Holds one of the two bearings of a cart's drive axle in a bent sheet-metal cheek. Distances are in mm from the cheek's outer face, outward positive.

- Cheek: 3 thick, with a 54.2 hole and four 4.5 holes on a 65 circle. The housing goes in from outside.
- Bearing: self-aligning, 20 x 47 x 18. A shoulder and shim on the axle hold its inner face at -9.5. The housing must stop it outward with 0.1 of end play.
- The axle passes through; the bearing's inner ring, 27 across, turns freely.
- A sprocket's face turns at +12.6. A cover leaves a space of 76 diameter.
- Radial load: about 350 N, from wheel, chain and pull.
- Both sides of the axle use it: 400 a year.

Every functional face is round and shares one axis, so this is lathe work. Sheet 3 mm thick can't seat an 18 mm bearing by itself. Aluminium 6061-T6 is light and ample here: 350 N on 47 x 18 mm is 0.4 MPa.

A 54 mm barrel fits the cheek's hole and reaches 10 mm inward. The 47 mm seat is 18.6 mm deep, with its floor at 8.6 mm. The bearing's outer face lies at 8.5, which leaves the 0.1 mm of play. Seat and spigot are turned in one chucking, so they run true to each other.

The lip beyond the floor is 2.4 mm thick and open to 41 mm. It stops the outer ring and clears the inner one. The housing ends at 11 mm, 1.6 short of the sprocket. A flange of 74 x 5 mm takes the four screws and stays inside the cover.

The part in CadQuery (millimetres):

```python
"""Axle housing."""

import math
import cadquery as cq

FRAME_T = 3
FORK_Y = 40
AXLE_FLANGE, AXLE_BARREL, AXLE_PCD, AXLE_SEAT_Y, AXLE_LIP = (74, 5), 54, 65, 33, (41, 2.4)
AXLE_BEARING, SHIM, AXLE_PLAY = (20, 47, 18), (20.1, 28, 0.5), 0.1  # 2204 bearings align themselves in the bent fork; DIN 988 shims, up to 1 a side, set the end play
CLEAR = {3: 3.4, 4: 4.5, 5: 5.5, 6: 6.6, 8: 9, 10: 11}  # clearance holes


def circle_of(pcd):
    """Four screws on a pitch circle."""
    return cq.Workplane("XY").polarArray(pcd / 2, 45, 360, 4)


def chamfered(profile):
    """The points (r, z) of a turned profile; a third number chamfers that corner."""
    points = []
    for k, p in enumerate(profile):
        for q in (profile[k - 1], profile[(k + 1) % len(profile)]) if len(p) > 2 else ():
            share = p[2] / math.dist(p[:2], q[:2])
            points.append((p[0] + (q[0] - p[0]) * share, p[1] + (q[1] - p[1]) * share))
        if len(p) == 2:
            points.append(p)
    return points


def turned(profile):
    return cq.Workplane("XZ").polyline(chamfered(profile)).close().revolve(360, (0, 0, 0), (0, 1, 0))


CHEEK_Y = FORK_Y + FRAME_T
AXLE_MOUTH = AXLE_SEAT_Y - CHEEK_Y
AXLE_FLOOR = AXLE_MOUTH + SHIM[2] + AXLE_BEARING[2] + AXLE_PLAY
AXLE_HOUSING_PROFILE = [(AXLE_BEARING[1] / 2, AXLE_MOUTH, 0.6), (AXLE_BARREL / 2, AXLE_MOUTH, 0.8), (AXLE_BARREL / 2, 0), (AXLE_FLANGE[0] / 2, 0, 0.3), (AXLE_FLANGE[0] / 2, AXLE_FLANGE[1], 0.5),
                        (AXLE_BARREL / 2, AXLE_FLANGE[1]), (AXLE_BARREL / 2, AXLE_FLOOR + AXLE_LIP[1], 0.8), (AXLE_LIP[0] / 2, AXLE_FLOOR + AXLE_LIP[1], 0.5), (AXLE_LIP[0] / 2, AXLE_FLOOR), (AXLE_BEARING[1] / 2, AXLE_FLOOR)]

housing = turned(AXLE_HOUSING_PROFILE).cut(circle_of(AXLE_PCD).circle(CLEAR[4] / 2).extrude(AXLE_FLANGE[1]))

result = housing
```
